Cooling air enters a patrol robot through slots in its steel front wall. This part keeps dust and splashes out.

- Slots: 21, each 54 high and 7 wide, in three groups of seven at 12 pitch. The groups are 96 apart, the middle one on the datum centre.
- A clamping frame with three 82 x 56 windows, one over each group, is held 5 mm off the wall by four round spacers, which sit loose on its M3 x 10 screws. The spacers are 6 mm in diameter, on the horizontal centre line at ±48 and ±144.
- Free flat field on the wall: 320 x 80.
- Air flow: at most 128 m³/h, from two fans that each move 64 m³/h in free air.
- Washed or replaced in service, outdoors, in rain.
- 120 a year, plus spares.

Air must not slip round the edge, so the pad has to be squeezed all round. An 8 mm sheet of open foam in the 5 mm gap is pressed by 3 mm under the frame's rim, and seals there without a gasket. In the windows it can swell and stay open.

The outline is 304 x 70 with 5 mm corners. It overlaps the slots by 8 mm above and below and by 16.5 mm at the ends. Four 6.5 mm holes slip over the spacers. These are loose until the screws are in the wall, so screws, frame, spacers and pad are put together first and go on as one. From then on the spacers keep the pad in place.

The slots add up to 77 cm², so the fans' full 128 m³/h would pass them at 4.6 m/s; the pad's resistance makes it less. Everything is one flat contour, cut by laser from sheet; a change of foam needs no new tool.

CAD program (CadQuery, mm):

```python
"""Filter."""

import cadquery as cq

FILTER_BAY = 96
FILTER_H = 70
FILTER_T = 8
SIDES = (-1, 1)


def pair(pitch):
    return [(k * pitch / 2, 0) for k in SIDES]


FILTER_HOLES = pair(FILTER_BAY) + pair(3 * FILTER_BAY)
t = FILTER_T
hole = 6.5

frame = (
    cq.Workplane("XY")
    .box(3 * FILTER_BAY + 16, FILTER_H, t, centered=(True, True, False))
    .edges("|Z")
    .fillet(5)
    .faces(">Z")
    .workplane(origin=(0, 0, t))
    .pushPoints(FILTER_HOLES)
    .hole(hole)
)

result = frame
```
